Batteries of 2.55 kg lie on pressed steel ribs in a tray, and need something soft between them and the paint. Each battery rests on two ribs, with one pad on each.

Take the middle of the battery's length, on top of the rib, as datum. The rib's top is flat, 16 mm wide, and runs on past both ends of the battery. The battery is 151 mm long, with corners rounded to 3 mm. Steel side stops stand 76 mm to each side of the datum, and the pad must not touch them. Battery and rib may be up to 4 mm apart.

A clamp presses one end of each battery down with about 90 N, nearly all of it on one pad, and a 10 g shock adds 250 N, shared by the two pads. The pad must stay in place while batteries are lifted out and in. 0 to 40 °C, dry. Yearly need: 16,000.

Self-adhesive foam stays on the rib when a battery is lifted out, and takes up small errors in rib height. A steel-rule die cuts it from sheet, and such a die is cheap enough for so plain a strip.

The pad is 16 mm wide, the full flat of the rib. At 140 mm long it ends 5.5 mm inside each end of the battery, clear of the rounded corners and 6 mm from the side stops. It is 3 mm thick, within the 4 mm allowed.

In the shock the pad at the clamped end carries about 90 + 250/2 = 215 N on 140 x 16 = 2,240 mm², or 0.1 MPa. The foam's grade has to suit that pressure. The corners are rounded to 1 mm.

The model, in CadQuery:

```python
"""Long pad."""

import cadquery as cq

FLOOR_PAD_T = 3
PAD_CORNER = 1
LONG_PAD = (140, 16)
size = LONG_PAD
t = FLOOR_PAD_T

result = (
    cq.Workplane("XY")
    .rect(*size)
    .extrude(t)
    .edges("|Z")
    .fillet(PAD_CORNER)
)
```
